At each end of its stroke a 35 mm pneumatic piston must land softly. The same cushion has to serve both ends. Heights count from its seat on the piston.

- Rear seat: a groove 12 mm across and 2.6 mm wide, behind a boss 13 mm across that the cushion must pass over.
- Front seat: a dovetail recess 1.5 mm deep, 21.8 mm across at the floor and narrowing at 14° a side. A 10 mm rod passes through the middle.
- Landing faces: at height 2.5. At the rear, a floor 23 mm across with a 15 mm well in its middle; at the front, a flat plastic cover.
- Force: 770 N at the front, 710 N at the rear, up to four times a second each.
- When the piston starts from rest, air must reach the face under the cushion.
- Air may be oiled; 10 to 60 °C.
- 6,000 a year, pushed in by hand.

The cushion must stretch over a boss and then take hundreds of newtons, so it is TPU of 95 Shore A, injection moulded with the parting at its flat back.

It is a ring 2.5 mm thick and 22 mm across, with sides sloping in at 14 degrees. That slope locks it in the front dovetail, where it is squeezed by 0.2 mm in diameter, and also lets the moulding leave its cavity. The 11.8 mm bore grips the rear groove by the same 0.2 mm and clears the rod in front.

The rear landing is the harder one, because the well takes away the middle of the face. About 144 mm² is left, so 710 N makes 4.9 MPa.

Four grooves, 1.5 mm wide and 0.5 mm deep, cross the landing face from bore to rim. Through them air gets under a seated buffer and pushes on the whole piston.

The part in FreeCAD (millimetres):

```python
"""Buffer."""

import math

import FreeCAD as App
import Part
from FreeCAD import Vector

BUFFER_D = 22
BUFFER_BORE = 11.8
BUFFER_T = 2.5
BUFFER_TAPER = 14
VENT_W, VENT_DEPTH, VENTS = 1.5, 0.5, 4  # grooves that let air under a seated buffer

top_r = BUFFER_D / 2 - BUFFER_T * math.tan(math.radians(BUFFER_TAPER))
buffer = Part.makeCone(BUFFER_D / 2, top_r, BUFFER_T)
buffer = buffer.cut(Part.makeCylinder(BUFFER_BORE / 2, BUFFER_T + 2, Vector(0, 0, -1)))

for i in range(VENTS):
    vent = Part.makeBox(BUFFER_D, VENT_W, VENT_DEPTH, Vector(0, -VENT_W / 2, BUFFER_T - VENT_DEPTH))
    vent.rotate(Vector(0, 0, 0), Vector(0, 0, 1), i * 360 / VENTS)
    buffer = buffer.cut(vent)

result = buffer
Part.show(result)
```
